Each side drive of a pool robot is pushed onto its motor shaft as a finished unit, blind. This gear makes the connection. Distances are outward from the back plate's inner face.

- Shaft: 8 mm, ending at 12 mm, with a loose cross pin of 3 × 16 mm through it at 2 mm. The pin may stand at any angle.
- Back plate: 2.5 mm thick, with a 23 mm hole round the shaft.
- The motor's seal sits in a fixed collar round the shaft, 20 mm across, that ends 3 mm inward of the back plate's inner face.
- Two gears of 26 teeth, module 2, 20°, lie on opposite sides at 43 mm, with faces from 3.5 to 15.5 mm.
- The cover has a fixed tube, 14 mm inside and 16.4 mm outside, that ends at 15.8 mm.
- Torque: 1.5 N m, peak 2.5 N m, which one mesh may have to take alone; 90 rpm, both ways.
- Runs in pool water without grease.
- 60,000 a year.

A centre distance of 43 mm with 26 teeth leaves 17 for this gear. At the peak one tooth takes 2.5 N m / 17 mm = 147 N, about 20 MPa at its root over 12 mm of face. Acetal bears that, runs wet and moulds to size.

The hub, 22 mm across, reaches through the back plate to meet the pin. Three slots cross in it, which gives the pin six positions. Their mouths are 8.4 mm wide, so at a radius of 8 mm they run into each other and leave no land for the pin to stop on; it slides down into 3.3 mm. The bore has a funnel for the shaft as well. This holds for a centred pin. As the pin is loose, it can slip along its hole: over 0.4 mm off centre its end can reach the land between the mouths, and over 1.4 mm the hub's rim. So it is centred before the drive goes on, with a dab of grease in its hole to keep it there until the hub shuts it in.

The hub's outer end stands 0.3 mm from the cover's tube, and the slots' roof 0.2 mm from the pin, so the gear needs no clip. A ring-shaped hollow in the outer face leaves a rim and a web of 2 to 2.5 mm, so that the teeth shrink true. The hub inside it stays over 4 mm thick, since the tube bears on it, and may draw voids there, away from the teeth. Inward of the hollow it is thicker still, about 5 mm between the slots, and there each end of the pin pushes with some 200 N at the peak. So the first mouldings are sawn through between the slots, and packed for longer if they show voids.

The part in CadQuery (millimetres):

```python
"""Input gear. The cover's tube bears on its hub. Three flared slots take the shaft's cross pin, however that stands."""

import math
import cadquery as cq

RIB_DRAFT = 0.6  # ribs, bosses and bores
SIDE_X = 148
MODULE = 2
INPUT_TEETH = 17
BACKLASH = 0.3
GEAR_IN = 3.5
GEAR_OUT = 15.5
POST_D = 14
SHAFT_D = 8
CROSS_PIN_X = 150
CROSS_PIN_LONG = 16


def polar(r, angle):
    return r * math.cos(math.radians(angle)), r * math.sin(math.radians(angle))


def lathed(*points):
    """A profile of (radius, height) turned about the Z axis."""
    return cq.Workplane("XZ").polyline(points).close().revolve(360, (0, 0), (0, 1))


INPUT_HUB_D, INPUT_HUB_IN = 22, -2.2


def gear_outline(teeth, z, less=0.0):
    """Involute teeth of 20 degrees at the height z; less thins them all round, for draft."""
    pitch_r = MODULE * teeth / 2
    base_r, tip_r, root_r = pitch_r * math.cos(math.radians(20)), pitch_r + MODULE - less, pitch_r - 1.25 * MODULE - less
    unroll = lambda r: math.sqrt(max(r * r / base_r ** 2 - 1, 0)) - math.acos(min(base_r / r, 1))
    half = lambda r: math.degrees((math.pi * MODULE / 4 - BACKLASH / 4 - 1.07 * less) / pitch_r + unroll(pitch_r) - unroll(r))
    radii = [root_r + (tip_r - root_r) * k / 6 for k in range(7)]
    step = 360 / teeth
    outline = cq.Workplane("XY", origin=(0, 0, z)).moveTo(*polar(root_r, -half(root_r)))
    for k in range(teeth):
        a = k * step
        outline = (
            outline.spline([polar(r, a - half(r)) for r in radii[1:]], includeCurrent=True)
            .lineTo(*polar(tip_r, a + half(tip_r)))
            .spline([polar(r, a + half(r)) for r in radii[-2::-1]], includeCurrent=True)
            .lineTo(*polar(root_r, a + step - half(root_r)))
        )
    return outline.close().val()


def toothed(teeth, z0, z1):
    return cq.Workplane(obj=cq.Solid.makeLoft([gear_outline(teeth, z0), gear_outline(teeth, z1, 0.12)], True))


hub_in, pin, reach = INPUT_HUB_IN, CROSS_PIN_X - SIDE_X, CROSS_PIN_LONG / 2 + 0.4
hub_end_r = INPUT_HUB_D / 2 - (GEAR_IN - hub_in) * math.tan(math.radians(RIB_DRAFT))

slot = (
    cq.Workplane("YZ")
    .polyline([(4.2, hub_in), (1.66, pin - 1.9), (1.62, pin + 1.7), (-1.62, pin + 1.7), (-1.66, pin - 1.9), (-4.2, hub_in)])
    .close()
    .extrude(12, both=True)
)
slots = slot.union(slot.rotate((0, 0, 0), (0, 0, 1), 120)).union(slot.rotate((0, 0, 0), (0, 0, 1), 240))
funnel = lathed((0, hub_in), (reach + 1, hub_in), (reach, pin - 1.5), (reach - 0.05, pin + 2), (0, pin + 2))

hub = lathed((0, hub_in), (hub_end_r, hub_in), (INPUT_HUB_D / 2, GEAR_IN), (0, GEAR_IN))
recess = lathed((POST_D / 2 + 1.4, GEAR_OUT), (12.4, GEAR_OUT), (12.2, GEAR_IN + 2.5), (POST_D / 2 + 1.6, GEAR_IN + 2.5))
bore = lathed(
    (0, hub_in),
    (SHAFT_D / 2 + 1.6, hub_in),
    (SHAFT_D / 2 + 0.14, pin - 1),
    (SHAFT_D / 2 + 0.1, pin + 2.5),
    (SHAFT_D / 2 + 0.21, GEAR_OUT),
    (0, GEAR_OUT),
)

gear = (
    toothed(INPUT_TEETH, GEAR_IN, GEAR_OUT)
    .union(hub)
    .cut(recess)
    .cut(bore)
    .cut(funnel.intersect(slots))
)

result = gear
```
